The upper half of a toy car's steering box, 40,000 a year, closes on a lower half 30 wide and 50 long with four 2.2 mm thread-forming screws that come from below at 11.5 across and 21.5 along and rise 7 above the seam. From the box's middle at the seam, it holds down a motor (20 wide, 15 high, 25 long from 10.5 ahead, axis 5.35 up), a sliding bar that leaves through side slots 10.5 long centred 10 ahead, its top 7.5 below the seam, and a spring coil 19.5 behind with its top 5.2 below. Half of a 2.2 mm twin lead, two 1 mm wires side by side, leaves at the rear, 5.5 to one side, half of two 8 mm studs at the front, 10 to each side, and a grid rod with 8 mm holes 10 ahead and 10 behind plugs on top, 15 up.

This is an ABS injection moulding with 1.5 walls, parted at the seam. Everything that holds something down is a rib or block drawn the same way as the room.

Two cross ribs cradle the motor with 0.1 of play a side, and blocks at its ends stop it sliding. Tongues at the sides reach below the seam and end 0.15 above the bar, closing its slots. A rib stops 0.25 over the coil and keeps it on its post. Corner blocks have 1.7 pilot holes, 11.5 deep, for the screws. Another rib helps to pinch the lead, so a tug doesn't reach the solder.

Four studs stand on top. The rod sits on the front and rear ones. Rod and box don't shrink alike, so only the rear one of these two is fully round; the front one is set back 0.2 except for two lands across the row. Small windows in front and sides need side cores.

The part in CadQuery (millimetres):

```python
"""Steering top."""

import math
import cadquery as cq

PITCH = 10
HALF = PITCH / 2
HOLE = 8
PEG_GRIP = 0.02
MOUTH = HOLE + 0.04  # holes narrow from their mouths by the draft, and pegs and studs with them; the moulds are trimmed to hold all three to 0.01, as a kit needs
RING, RING_AT, RING_RAMP, GROOVE_FLAT = 0.04, 2.5, 0.5, 0.3  # a ring in each peg hole, this far from its mouth, sits in a groove of the peg
LEAD = 0.3  # lead-in chamfers
DRAFT, ROUND_DRAFT, HOLE_DRAFT = 0.55, 0.75, 1
WALL = 1.5
STUD_H, STUD_BORE = 4.8, 5.6
DIAMOND_RELIEF, DIAMOND_LAND = 0.2, 2  # a diamond stud is set back this far all round, but for two lands of this width
FINE = 0.5
STEERING_TEETH = 32
STEERING_PINION = 8
MOTOR_L = 25
MOTOR_D = 20
MOTOR_FLATS = 15
MOTOR_PLAY = 0.1
PILOT = 1.7
SLOT_L, SLOT_W = 4.5, 1.5  # the small windows in the front and sides
RIB = 1.2
LEAD_D = 2.2
LEAD_GAP = 0.8
BOX_HALF, BOX_LONG = 15, 25
BOX_STUDS = [(0, -10), (-10, 0), (10, 0), (0, 10)]
BOX_FRONT_SLOT, BOX_SIDE_SLOT = (5, 7), (0, 4)  # x and z; y and z
BOX_SCREWS = [(x, y) for x in (-11.5, 11.5) for y in (-21.5, 21.5)]
BAR_Y = (-15, -5)
BAR_Z = -10
BAR_T = 5
MOTOR_FACE_Y = -10.5
RACK_GEAR_Z = -4.7
SPRING_WIRE = 0.8
SPRING_TURNS = 5.5
SPRING_PITCH = 0.9
SPRING_Y = 19.5
SPRING_Z = -10.3
BOX_LEAD_X = 5.5
SIDES = (1, -1)


def sin(angle):
    return math.sin(math.radians(angle))


def turned(*profile):
    """A body of revolution about z, from (radius, z) points."""
    return cq.Workplane("XZ").polyline(profile).close().revolve(360, (0, 0, 0), (0, 1, 0))


def block(x0, x1, y0, y1, z0, z1):
    """A rib or pad that rises from z0 to z1 and narrows by its draft."""
    plane = cq.Plane(((x0 + x1) / 2, (y0 + y1) / 2, z0), (1, 0, 0), (0, 0, math.copysign(1, z1 - z0)))
    return cq.Workplane(plane).rect(abs(x1 - x0), abs(y1 - y0)).extrude(abs(z1 - z0), taper=DRAFT)


def boss(radius, z0, z1):
    """A drafted round boss, or the pin of a cored hole: the radius holds at z1, and grows toward z0."""
    return turned((0, z0), (radius + abs(z1 - z0) * sin(ROUND_DRAFT), z0), (radius, z1), (0, z1))


def hole_r(depth, diameter=MOUTH):
    return diameter / 2 - depth * sin(HOLE_DRAFT)


def peg_r(height):
    return hole_r(height) + PEG_GRIP / 2


def groove(radius):
    """The (radius, z) points of the groove for a hole's ring; radius gives the plain face's at each z."""
    low, high = RING_AT - GROOVE_FLAT, RING_AT + GROOVE_FLAT
    start, end = low - RING_RAMP, high + RING_RAMP
    return [(radius(start), start), (radius(low) - RING, low), (radius(high) - RING, high), (radius(end), end)]


def stud(root=0.3, relief=0):
    radius = lambda z: peg_r(z) - relief
    r = radius(STUD_H - LEAD)
    return turned((0, -root), (radius(-root), -root), *groove(radius), (r, STUD_H - LEAD), (r - LEAD, STUD_H), (STUD_BORE / 2, STUD_H), (hole_r(STUD_H, STUD_BORE), 0.1), (0, 0.1))


def diamond_stud():
    """For a row along x: its two lands grip the hole across the row, and its relief takes up the shrinkage along it."""
    lands = stud().intersect(block(-DIAMOND_LAND / 2, DIAMOND_LAND / 2, -HALF, HALF, -WALL, HALF))
    return lands.union(stud(relief=DIAMOND_RELIEF))


def pilot_hole(depth):
    r = PILOT / 2
    return turned((0, 0), (r + LEAD, 0), (r, LEAD), (r - depth * sin(DRAFT), depth), (0, depth))


STEERING_MOTOR_Z = RACK_GEAR_Z + FINE * (STEERING_TEETH + STEERING_PINION) / 2 + MOTOR_PLAY / 2
BOX_FLOOR = WALL - BOX_HALF
COIL_TOP = SPRING_Z + (SPRING_TURNS - 0.25) * SPRING_PITCH + SPRING_WIRE / 2  # where the spring passes under its keeper


def motor_can(play=0):
    face = cq.Workplane("XZ", origin=(0, MOTOR_FACE_Y, STEERING_MOTOR_Z))
    flats = face.rect(2 * MOTOR_D, MOTOR_FLATS + 2 * play).extrude(-MOTOR_L)
    return face.circle(MOTOR_D / 2 + play).extrude(-MOTOR_L).intersect(flats)


root = 0.5 - BOX_FLOOR
outline = cq.Sketch().rect(2 * BOX_HALF, 2 * BOX_LONG).vertices().fillet(0.9)
top = cq.Workplane("XY").placeSketch(outline).extrude(BOX_HALF, taper=DRAFT).edges(">Z").fillet(0.6)
top = top.cut(block(WALL - BOX_HALF, BOX_HALF - WALL, WALL - BOX_LONG, BOX_LONG - WALL, 0, BOX_HALF - WALL))

for y in (MOTOR_FACE_Y + 4, MOTOR_FACE_Y + 20):  # motor cradles
    top = top.union(block(1 - BOX_HALF, BOX_HALF - 1, y - 0.7, y + 0.7, root, STEERING_MOTOR_Z + 0.5))
top = top.cut(motor_can(MOTOR_PLAY))

for side in SIDES:
    for y in (MOTOR_FACE_Y - 1.35 - MOTOR_PLAY, MOTOR_FACE_Y + MOTOR_L + MOTOR_PLAY):
        top = top.union(block(side * 7, side * (BOX_HALF - 1), y, y + 1.35, root, 2))
    top = top.union(block(side * (BOX_HALF - WALL), side * (BOX_HALF - 0.1), BAR_Y[0] - 0.1, BAR_Y[1] + 0.1, 0, BAR_Z + BAR_T / 2 + 0.15))  # shuts the bar's slot

top = top.union(block(-0.7, 0.7, SPRING_Y - 2.5, BOX_LONG - WALL - 0.1, root, COIL_TOP + 0.25))  # keeps the spring on its post
top = top.union(block(-0.6, 0.6, SPRING_Y, BOX_LONG - 1, root, 0))

# corner bosses
for x, y in BOX_SCREWS:
    dx, dy = math.copysign(1, x), math.copysign(1, y)
    top = top.union(block(x - dx * 3.2, x + dx * 2.8, y - dy * 3.2, y + dy * 2.8, root, 0))

front, *others = [(x, y, BOX_HALF) for x, y in BOX_STUDS]
for place in others:
    top = top.union(stud().translate(place))
top = top.union(diamond_stud().rotate((0, 0, 0), (0, 0, 1), 90).translate(front))  # in the rod on top, which the round rear stud locates

# openings for the lead and the base's front studs
top = top.cut(boss(LEAD_D / 2 + 0.1, -1, 3).rotate((0, 0, 0), (1, 0, 0), 90).translate((BOX_LEAD_X, BOX_LONG, 0)))
notch = boss(HOLE / 2 + 0.12, -1, WALL + 0.1).rotate((0, 0, 0), (1, 0, 0), -90)
for side in SIDES:
    top = top.cut(notch.translate((side * PITCH, -BOX_LONG, 0)))

# the windows in the top's front, and those in its left and right side
(x, front_z), (y, side_z) = BOX_FRONT_SLOT, BOX_SIDE_SLOT
top = top.cut(
    cq.Workplane("XZ", origin=(0, -BOX_LONG + WALL + 0.4, front_z))
    .pushPoints([(side * x, 0) for side in SIDES])
    .rect(SLOT_L, SLOT_W)
    .extrude(WALL + 0.4 + 1)
)
top = top.cut(cq.Workplane("YZ", origin=(0, y, side_z)).rect(SLOT_L, SLOT_W).extrude(BOX_HALF + 1, both=True))

# lead rib
top = top.union(block(BOX_LEAD_X - 2, BOX_LEAD_X + 3.5, BOX_LONG - WALL - RIB, BOX_LONG - WALL + 0.1, root, LEAD_GAP / 2))

for x, y in BOX_SCREWS:
    top = top.cut(pilot_hole(11.5).translate((x, y, 0)))

result = top
```
